A lock nut clamps a taper roller bearing on a 25 mm shaft, but the nut is 38 mm across and would rub on the bearing's cage. We need a ring between them.

The bearing is a 32005. At this end, its small one, only the inner ring may be touched, up to a diameter of 30 mm. The M25 × 1.5 thread starts level with the bearing's outer face and runs 13.2 mm outwards. The nut takes 8.2 mm of it and should sit wholly on the thread.

The ring turns with the shaft at 45 rpm, in oil. It carries the nut's clamping force only, because the cam's thrust enters the bearings from their inner sides. The nut must press squarely, or it will tilt the bearing. Each unit has one, so plan for 400 a year.

The ring may touch the bearing only inside 30 mm, so that is its outside diameter. Its bore is 25.1 mm, which slides over the M25 thread with 0.1 mm to spare. That leaves a wall of 2.45 mm.

The thickness is the free choice. Thread and nut leave 13.2 − 8.2 = 5 mm. I take 3 mm, which holds the nut away from the cage and leaves 2 mm of thread beyond the nut.

Inside its 0.2 mm chamfers the ring bears on about 177 mm². Every 10 kN of clamping is therefore 10,000 / 177 = 56 MPa, and plain C45 needs no hardening for that. It is turned from bar and parted off. Both faces are then ground parallel, since a wedge-shaped ring would press the bearing askew.

The part in FreeCAD (millimetres):

```python
"""Nut ring."""

import FreeCAD as App
import Part
from FreeCAD import Vector

SLIP = 0.1
TAPER = (25, 47, 15)
NUT_RING = (TAPER[0] + SLIP, 30, 3)  # the abutment that DIN 5418 gives a 32005 at its small end: it keeps the lock nut off the cage

bore, outside, width = NUT_RING
edge = 0.2

piece = Part.makeCylinder(outside / 2, width).cut(Part.makeCylinder(bore / 2, width))
rims = [e for e in piece.Edges if isinstance(e.Curve, Part.Circle)]
piece = piece.makeChamfer(edge, rims)

result = piece
Part.show(result)
```
